This cover closes a deck hatch on an uncrewed boat and carries a thin 0.7 kg solar module. From the middle of the opening's fore edge, the opening runs 473 mm aft, 384 mm wide at the front and 505 at the back. A sponge gasket 26 mm wide surrounds it and must be squeezed to 2 mm. Fifteen M5 screws run along the gasket's middle, 13 mm outside the opening: three equal spaces in front, four on each other side. Each passes a 9 mm steel ferrule that reaches 6 mm below its flange and lands on a nut head 1 mm high. The module's junction box, 36 mm across and 20 deep, hangs down 110 mm to port and 109 mm aft. Waves may leave 100 mm of water on top. Forty a year are wanted.

The ferrules decide the thickness. Their 6 mm plus the nut's 1 mm, less the 2 mm gasket, leaves 5 mm. Screw force then goes through steel, and the gasket is squeezed alike however hard the screws are pulled.

I use plywood, cut by laser and painted. It is light, the module and ferrules bond to it, and a changed module needs only a changed outline.

The cover reaches the gasket's outer edge: 525 mm long, 430 to 564 wide, with 20 mm corners. The ferrule holes are 9.2 mm. A 38 mm hole lets the junction box through with 1 mm all round.

100 mm of water is 1 kPa. Taken as a square plate of 505 mm, supported at its edges, the cover sees 0.048 x 0.001 x 505² x 6 / 5² = 2.9 MPa, so it needs no rib.

The part in FreeCAD (millimetres):

```python
"""Fore hatch cover. x to port, y aft, z up from its underside; the middle of the opening's fore edge is at x = 0, y = 491."""

import math
import FreeCAD as App
import Part
from FreeCAD import Vector


def pierced(shape, thickness, *holes):
    """A flat piece: a shape with holes, each given as diameter and places."""
    return shape.cut([Part.makeCylinder(d / 2, thickness, p) for d, places in holes for p in places])


def rounded(corners, radius, thickness):
    plate = Part.Face(Part.makePolygon(corners + corners[:1])).extrude(Vector(0, 0, thickness))
    upright = [e for e in plate.Edges if e.BoundBox.ZLength > thickness / 2]
    return plate.makeFillet(radius, upright)


COVERS = {"Fore": (465, 990, 215, 282), "Mid": (1165, 1700, 300, 300), "Aft": (1720, 2850, 300, 300)}  # ends and half widths
COVER_T = 5
SEAL_WIDTH = 26
FERRULE_D = 9
HATCH_PITCH = 137  # most between two screws
JUNCTION_D = 36
JUNCTIONS = {"Bow": (70, 360), "Fore": (110, 600), "Mid": (100, 1560), "Aft": (100, 1820)}


def cover_corners(name, inset):
    y0, y1, b0, b1 = COVERS[name]
    slope = (b1 - b0) / (y1 - y0)
    edge = inset * math.hypot(1, slope)
    port = [(b0 + slope * inset - edge, y0 + inset), (b1 - slope * inset - edge, y1 - inset)]
    return [Vector(x, y, 0) for x, y in port] + [Vector(-x, y, 0) for x, y in port[::-1]]


def hatch_screws(name):
    corners = cover_corners(name, SEAL_WIDTH / 2)
    sides = [(a, b, math.ceil((b - a).Length / HATCH_PITCH)) for a, b in zip(corners, corners[1:] + corners[:1])]
    return [a + (b - a) * (k / count) for a, b, count in sides for k in range(count)]


name = "Fore"

result = pierced(
    rounded(cover_corners(name, 0), 20, COVER_T),
    COVER_T,
    (FERRULE_D + 0.2, hatch_screws(name)),
    (JUNCTION_D + 2, [Vector(*JUNCTIONS[name], 0)]),
)
Part.show(result)
```
